- Rear part of a spray drone's deck. It holds the tail of the lance's boom and two satellite antennas, which need at least 400 mm between them to give heading.
- Datum: the aircraft's centre, x forward, y left.
- Rear posts, all of one height, have M4 threads at (-112.4, ±136.5) and (-136.5, ±112.4) mm.
- The boom, 25 mm square, lies below on the centreline, with M5 threads at x = 50 and 82. From x = 98 forward the space belongs to another plate.
- Antenna bulkheads have a 6.35 mm thread, 11 mm long. It must pass this part and a 2 mm nut, and leave 6 mm for the antenna. Screwed home, the antenna's rim sits 2.5 mm above this part's underside and must not touch the part.
- Rotors of 381 mm radius turn a little lower, centred at (-460, ±460): stay outside them in plan.
- Load: up to 510 N forward along the boom.
- 60 a year, outdoors.

Everything here fastens to one level, so a flat plate is enough: 6061-T6, 2 mm, laser-cut. The antenna thread alone would allow 3 mm, but the antenna's rim keeps the plate under 2.5 mm.

The plate is a T. Its spine, 112 mm wide, runs forward over the boom to x = 98. The boom's 510 N pulls it in its own plane, about 2.4 MPa across a screw hole. It would be weak in bending, so the lance must not rely on it for that.

The crossbar is 491 mm long and puts the antennas at x = -110, 450 mm apart. Its rear edge sweeps forward towards the tips. The rear corners are the nearest points to the rotors and stay about 15 mm outside their circles.

Holes are 4.5 mm for the posts, 5.5 mm for the boom and 6.5 mm for the antennas, all cut in the same pass as the outline.

The part in CadQuery (millimetres):

```python
"""Top plate."""

import math

import cadquery as cq

SIDES = (1, -1)
CLEAR = {3: 3.4, 4: 4.5, 5: 5.5}
SMA_HOLE = 6.5
ARM_ANGLES = {"front left": 45, "rear left": 135, "rear right": 225, "front right": 315}
DECK_T = 2
POST_R = 176
POST_SCREW_Y = 17
TOP_PLATE = [(98, 56), (-78, 56, 14), (-83, 250, 20), (-132, 240, 18), (-152, 185, 60), (-160, 70, 200)]
ANTENNA_X = -110
ANTENNA_Y = 225
BOOM_SCREWS = (50, 82, 114, 142)


def about_x(half):
    """A whole outline from its half on one side of the first axis."""
    return [*half, *((x, -y, *r) for x, y, *r in reversed(half))]


def outline(corners):
    """A sketch through corners (x, y) or (x, y, radius)."""
    points = [corner[:2] for corner in corners]
    sketch = cq.Sketch().polygon([*points, points[0]])
    for x, y, radius in (corner for corner in corners if len(corner) == 3):
        sketch = sketch.vertices(cq.selectors.NearestToPointSelector((x, y, 0))).fillet(radius).reset()
    return sketch


def turned(x, y, angle):
    """The point (x, y) turned about the origin."""
    a = math.radians(angle)
    return x * math.cos(a) - y * math.sin(a), x * math.sin(a) + y * math.cos(a)


def holes(points, diameter):
    return cq.Workplane("XY").pushPoints(points).circle(diameter / 2).extrude(DECK_T)


POST_SCREWS = [turned(POST_R, side * POST_SCREW_Y, angle) for angle in ARM_ANGLES.values() for side in SIDES]

plate = (
    cq.Workplane("XY")
    .placeSketch(outline(about_x(TOP_PLATE)))
    .extrude(DECK_T)
    .cut(holes(POST_SCREWS, CLEAR[4]))
    .cut(holes([(x, 0) for x in BOOM_SCREWS], CLEAR[5]))
    .cut(holes([(ANTENNA_X, side * ANTENNA_Y) for side in SIDES], SMA_HOLE))
)

result = plate
```
